Lead note on the elevator's front spar, for a petrol-engined survey UAV. It carries the hinges and closes the front of a hollow wedge 720 mm wide.

Use the hinge line and mid-span as datum. The wedge begins 2.5 mm behind the hinge line. There its outer faces are 6.7 mm above and below, and they close in by 0.115 mm per millimetre aft. The skins are 0.6 mm thick and bonded on. Four hinges have round 4 mm shanks that enter from the front at ±70 and ±320 mm, on the hinge line's height. Each also has a 6 mm thick backing block behind the spar. The control horn is bonded to the spar's back at +28 mm.

At 120 km/h the control rod pulls fore and aft on the horn with 14 N. Engine vibration is constant. We need 20 a year.

A plain strip does this: 3 mm birch plywood, 720 mm long and 11.4 mm high, laser-cut and painted.

The height follows from the skins. At the spar's rear face, 5.5 mm behind the hinge line, their inner faces are closest together. I make the edges square to that smaller height, so that the strip needs no bevel and glue fills the thin wedge in front.

Four 4.1 mm holes take the hinge shanks. With the backing blocks each shank is bonded over 9 mm.

The rod's 14 N acts between the two inner hinges, 140 mm apart. It bends the spar the weak way with about 410 N mm. On a section modulus of 17 mm³ that is 24 MPa, even if the spar worked alone. In fact the skins form a box with it and take most of this in their own plane. Lightening holes would save little on so low a strip, so there are none.

CAD program (CadQuery, mm):

```python
"""Elevator spar, drawn flat: X runs along the span from its middle, Y up from the hinge line's height.

z = 0 is the rear face, 5.5 behind the hinge line, and Z points forward.
"""

import math

import cadquery as cq

LENGTH = 1920
SKIN = 0.6
SPAR_PLY = 3
GLUE = 0.1
TAIL_SPAN = 720
TAIL_THICK = 14
HINGE_GAP = 2.5
HINGE_SHANK = 4
TRAILING = 1.3
ELEVATOR_Y = 1865
ELEVATOR_HINGES = (-320, -70, 70, 320)

SPAR_BACK = HINGE_GAP + SPAR_PLY


def inside(y):
    """Half the height of the room between the elevator's skins at y."""
    top = TAIL_THICK / 2 - 0.3
    chord = LENGTH - ELEVATOR_Y
    slope = (TRAILING / 2 - top) / (chord - HINGE_GAP)
    return top + slope * (y - HINGE_GAP) - (SKIN + GLUE / 2) * math.hypot(1, slope)


result = (
    cq.Workplane("XY")
    .rect(TAIL_SPAN, 2 * inside(SPAR_BACK))
    .pushPoints([(x, 0) for x in ELEVATOR_HINGES])
    .circle((HINGE_SHANK + GLUE) / 2)
    .extrude(SPAR_PLY)
)
```
